The motor controllers and switchgear of a 24 V truck are to be wired on the bench and fitted as one unit. Positions are x from the truck's centreline and z from the floor, in mm.

- It mounts on a flat steel wall with M6 threads at x -330 and 90, z 475 and 640.
- Units, 4.5 kg in all, each on four M5 screws (middle; pitch across x up): traction controller (-240, 730; 184 x 130), steering controller (-240, 540; 164 x 90), contactor (-60, 740; 74 x 50), fuses (65, 730; 94 x 100), safety module (-97, 545; 90 x 110), terminal box (15, 545; 104 x 50).
- The screws reach 8 mm past the units' feet.
- It must draw heat from the two controllers.
- The wall is free from x -362 to 134 and up to z 833.
- 200 a year.

Heat decides the material. Aluminium 6061-T6 spreads the controllers' losses over the whole panel and into the wall behind it, which a steel sheet would do far less well.

The thickness, 9.5 mm, lets the M5 screws reach 8 mm into tapped holes without touching the wall, so no nuts are needed behind. The plate is 473 x 370 mm with 10 mm corners, laser cut, then tapped. It stays unpainted.

The four 6.6 mm fixing holes lie clear of every unit: the upper pair runs between the two rows. A fitter can therefore take the panel off with everything still on it. The price is that the top 190 mm stands above the upper screws, which a plate this thick carries easily at 4.5 kg.

The part in CadQuery (millimetres):

```python
"""Drive panel, drawn flat: x is the brief's x, y is the brief's z, and the face against the wall is z = 0."""

import cadquery as cq

T10 = 9.53
DRIVER, STEER_DRIVER, CONTACTOR, FUSES = (-240, 730, 170, 150, 70), (-240, 540, 150, 110, 50), (-60, 740, 60, 70, 60), (65, 730, 80, 120, 35)
SAFE_IO, TERMINALS = (-97, 545, 76, 130, 36), (15, 545, 90, 70, 36)
DRIVE_UNITS = (DRIVER, STEER_DRIVER, CONTACTOR, FUSES, SAFE_IO, TERMINALS)
PANEL_X, PANEL_Z = (-348, 125), (460, 830)
PANEL_SCREWS = [(x, z) for x in (-330, 90) for z in (475, 640)]


def grid(dx, dy, x=0, y=0):
    return [(x + i * dx / 2, y + j * dy / 2) for i in (-1, 1) for j in (-1, 1)]


def feet(unit):
    x, z, width, height, _ = unit
    return grid(width + 14, height - 20, x, z)


result = (
    cq.Workplane("XY")
    .box(PANEL_X[1] - PANEL_X[0], PANEL_Z[1] - PANEL_Z[0], T10, centered=False)
    .translate((PANEL_X[0], PANEL_Z[0], 0))
    .edges("|Z")
    .fillet(10)
    .faces(">Z")
    .workplane(origin=(0, 0, T10))
    .pushPoints(PANEL_SCREWS)
    .hole(6.6)
    .pushPoints([spot for unit in DRIVE_UNITS for spot in feet(unit)])
    .hole(5)
)
```
